This is the foot of a bench-mounted robot arm. It carries the first joint and lets the supply in. Datum: centre of the underside, Z up.

- Below: a flat plate with M8 threads on a 156 mm square and 5 mm pins, a round one at (70, −68) and a diamond one at (−70, 68).
- Above: a steel rim, 153.9 mm across, enters from a seam plane at Z 103 and seats at Z 88.5. It has 16 radial M5 threads at Z 95 and, midway between two of them, a 4 mm pin on the −Y side at Z 97.5. An O-ring of 1.5 mm cord seals the rim in the seat's corner. Under the rim lies the sensor board, 145.8 mm across and 1.6 thick.
- A flush band, 164 mm outside and 0.8 thick, hides those screws. Its own M2.5 screw is at Z 95.5, 131° round from +X toward +Y.
- A connector faces +Y: flange face at Y 89, axis at Z 45, 20 mm body, four M3 on a 32 mm circle. Its wires are fitted from inside.
- A removable cover, 169 mm across and 1.5 thick, closes the underside without touching the plate. Four M3 button-head screws hold it, on a 161 mm circle.
- Peak moment 459 Nm, in tilt or twist.
- Oil spray, IP54; 300 a year.

The foot is a hollow tower with openings at top, bottom and side. At 300 a year I sand cast it upright in A356 on a core, then mill the faces that locate something. The sides have 1.5° of draft.

The tower tapers from 168 mm at the foot to 164 at the seam, with walls of about 8 to 10 mm below the socket. The socket is bored to 154 mm and has 16 countersunk holes. An open slot takes the pin, so the joint drops straight in. Behind the seat the opening is milled to 147 mm.

The square foot is 14 mm thick, with a round ear at each bolt. Counterbores 6 mm deep leave 8 mm under the heads. The peak moment pulls 459 / (2 × 0.156) = 1,470 N on each of two bolts, which is light for M8.

A 46 mm pad gives the connector a flat face on the round wall. Underneath, a recess 170 mm across and 4 deep keeps the cover and its screw heads off the plate.

CAD program (CadQuery, mm):

```python
"""Base."""

from math import radians, sqrt, tan
import cadquery as cq

SHOULDER_HEIGHT = 190
FIT = 0.02
LEAD_IN = 0.5
PITCH = {2.5: 0.45, 3: 0.5, 4: 0.7, 5: 0.8, 6: 1, 8: 1.25}
CLEAR = {2.5: 2.9, 3: 3.4, 4: 4.5, 5: 5.5, 6: 6.6, 8: 9}
CAP_HEAD = {2.5: 4.5, 3: 5.5, 4: 7, 5: 8.5, 6: 10, 8: 13}
DRILL_POINT = 140
SEAM_GAP = 0.5
BAND_T = 0.8
SOCKET_WALL = 5
SOCKET_LEDGE = 3.5
RELIEF, CORE_STOCK = 5, 1.5  # behind a socket's ledge the opening is cored small, and milled that deep round the sensor board
CLOCK_SLOT = (4.1, 7.5)

MOUTH = 164  # across the turning seam
BAND = 14  # width of the seam band
RADIAL_SCREW = 5
RADIALS = (16, 11.25)  # count, angle of the first
NECK_Z = 87

SPIGOT = MOUTH - 2 * SOCKET_WALL
OPENING = SPIGOT - 2 * SOCKET_LEDGE
CORED = OPENING - 2 * CORE_STOCK
FACE_Z = -SEAM_GAP - BAND
BAND_Z = -SEAM_GAP - BAND / 2
RADIAL_Z = FACE_Z + RADIAL_SCREW + 1.5
PIN_ANGLE = 180 + RADIALS[1] - 180 / RADIALS[0]
SEAT_D = MOUTH - 2 * BAND_T  # the seat under a seam band

FOOT_BOLTS, FOOT_SIDE, FOOT_EAR, FOOT_T, FOOT_PIN, FOOT_PINS = 156, 176, 14, 14, 5, ((70, -68), (-70, 68))
BASE_HEIGHT = SHOULDER_HEIGHT - NECK_Z
BASE_ROOT, BASE_BORE, DRAFT = 168, 153, 1.5
COVER_D = 169
COVER_RECESS = 4
COVER_SCREWS = 161
INLET_Y = 89
INLET_Z = 45
INLET_PAD = 46
INLET_HOLE = 20
INLET_SCREWS = 32
BASE_CLIP = 41


def turned(outline):
    """The solid of (diameter, z) corners, revolved about Z."""
    return (
        cq.Workplane("XZ")
        .polyline([(d / 2, z) for d, z in outline])
        .close()
        .revolve(360, (0, 0, 0), (0, 1, 0))
    )


def point_length(d, point=DRILL_POINT):
    return d / 2 / tan(radians(point / 2))


def tapped(d, depth):
    """A tapped hole that goes down from the origin, drilled two pitches past its thread."""
    core, end = d - PITCH[d], depth + 2 * PITCH[d]
    return turned([(0, 0.5), (d, 0.5), (d, -depth), (core, -depth), (core, -end), (0, -end - point_length(core))]).val()


def countersunk(d, depth):
    """A clearance hole for an ISO 10642 head that lies flush with the origin."""
    head = 2.24 * d
    return turned([(0, 0.5), (head + 1, 0.5), (CLEAR[d], (CLEAR[d] - head) / 2), (CLEAR[d], -depth), (0, -depth)]).val()


def radial(d, z, angle):
    """A place on a diameter, with its Z pointing outward."""
    return cq.Location((0, 0, 0), (0, 0, 1), angle) * cq.Location((d / 2, 0, z), (0, 1, 0), 90)


def foot_outline(z):
    """The square foot with an ear at each corner, drawn in by its draft at height z."""
    less = z * tan(radians(DRAFT))
    side, ear, bolt = FOOT_SIDE / 2 - less, FOOT_EAR - less, FOOT_BOLTS / 2
    # the hollow of radius 20 between side and ear keeps its centre at every height
    reach, across = FOOT_EAR + 20, FOOT_SIDE / 2 + 20 - bolt
    along = sqrt(reach**2 - across**2)
    flat = bolt - along
    x, y = bolt + ear * across / reach, bolt - ear * along / reach
    points = [(side, flat), (x, y), (y, x), (flat, side)]
    outline = cq.Workplane("XY", origin=(0, 0, z)).moveTo(side, -flat)
    for _ in range(4):
        outline = outline.lineTo(*points[0])
        for point in points[1:]:
            outline = outline.tangentArcPoint(point, relative=False)
        points = [(-py, px) for px, py in points]
    return outline.close().val()


BASE_SOCKET = cq.Location((0, 0, BASE_HEIGHT), (0, 0, 1), 90)
INLET = cq.Plane(origin=(0, INLET_Y, INLET_Z), xDir=(1, 0, 0), normal=(0, 1, 0))

top, slope = BASE_HEIGHT + FACE_Z, 2 * tan(radians(DRAFT))

# The outside of the base as cast
base = cq.Workplane(obj=cq.Solid.makeLoft([foot_outline(0), foot_outline(FOOT_T)], True))
base = base.union(
    turned([(0, FOOT_T), (BASE_ROOT, FOOT_T), (MOUTH, top), (MOUTH - slope * BAND, top + BAND), (0, top + BAND)])
)
base = base.edges("%CIRCLE").filter(lambda e: abs(e.radius() - BASE_ROOT / 2) < 0.01).fillet(3)

# pad for the connector
pad = (
    cq.Workplane("XZ", origin=(0, INLET_Y, 0))
    .moveTo(-INLET_PAD / 2 - 1.5, 0)
    .lineTo(INLET_PAD / 2 + 1.5, 0)
    .lineTo(INLET_PAD / 2, INLET_Z)
    .threePointArc((0, INLET_Z + INLET_PAD / 2), (-INLET_PAD / 2, INLET_Z))
    .close()
    .extrude(20)
)
base = base.union(pad)

# room inside, and the seat of the seam band
base = base.cut(
    turned([(0, 0), (BASE_BORE, 0), (BASE_BORE - slope * FOOT_T, FOOT_T), (CORED, top), (CORED, top + BAND), (0, top + BAND)])
)
base = base.cut(turned([(SEAT_D, top), (MOUTH + 2, top), (MOUTH + 2, BASE_HEIGHT), (SEAT_D, BASE_HEIGHT)]))

# socket: its bore with the relief behind it, the radial screw holes, the clocking pin's slot and the band screw's thread
bore = turned([
    (0, FACE_Z - RELIEF), (OPENING, FACE_Z - RELIEF), (OPENING, FACE_Z), (SPIGOT, FACE_Z), (SPIGOT, -SEAM_GAP - LEAD_IN),
    (SPIGOT + 2 * (LEAD_IN + SEAM_GAP), 0), (0, 0),
]).val()
base = base.cut(cq.Workplane(obj=bore.moved(BASE_SOCKET)))

screw_hole = countersunk(RADIAL_SCREW, SOCKET_WALL)
for k in range(RADIALS[0]):
    place = radial(SEAT_D - 0.6, RADIAL_Z, RADIALS[1] + k * 360 / RADIALS[0])
    base = base.cut(cq.Workplane(obj=screw_hole.moved(BASE_SOCKET * place)))

slot = (
    cq.Workplane("XY", origin=(SPIGOT / 2 - 1, -CLOCK_SLOT[0] / 2, -SEAM_GAP - CLOCK_SLOT[1]))
    .box(SOCKET_WALL + 1, *CLOCK_SLOT, centered=False)
    .val()
)
base = base.cut(cq.Workplane(obj=slot.moved(BASE_SOCKET * cq.Location((0, 0, 0), (0, 0, 1), PIN_ANGLE))))
base = base.cut(cq.Workplane(obj=tapped(2.5, SOCKET_WALL).moved(BASE_SOCKET * radial(SEAT_D, BAND_Z, BASE_CLIP))))

# bolts and pins of the foot
base = (
    base.copyWorkplane(cq.Workplane("XY", origin=(0, 0, FOOT_T)))
    .rarray(FOOT_BOLTS, FOOT_BOLTS, 2, 2)
    .cboreHole(CLEAR[8], CAP_HEAD[8] + 2, 6, FOOT_T)
)
base = (
    base.copyWorkplane(cq.Workplane("XY", origin=(0, 0, FOOT_T)))
    .pushPoints(FOOT_PINS)
    .hole(FOOT_PIN + FIT, FOOT_T)
)

# recess and threads for the cover
base = base.cut(cq.Workplane("XY").circle(COVER_D / 2 + 0.5).extrude(COVER_RECESS))
cover_thread = tapped(3, 6)
base = base.cut(
    cq.Workplane(cq.Plane(origin=(0, 0, COVER_RECESS), xDir=(1, 0, 0), normal=(0, 0, -1)))
    .polarArray(COVER_SCREWS / 2, 45, 360, 4)
    .eachpoint(lambda loc: cover_thread.moved(loc), True)
)

# hole and threads for the connector
base = base.cut(cq.Workplane(INLET).circle(INLET_HOLE / 2).extrude(-18))
inlet_thread = tapped(3, 6.5)
base = base.cut(
    cq.Workplane(INLET)
    .polarArray(INLET_SCREWS / 2, 45, 360, 4)
    .eachpoint(lambda loc: inlet_thread.moved(loc), True)
)

result = base
```
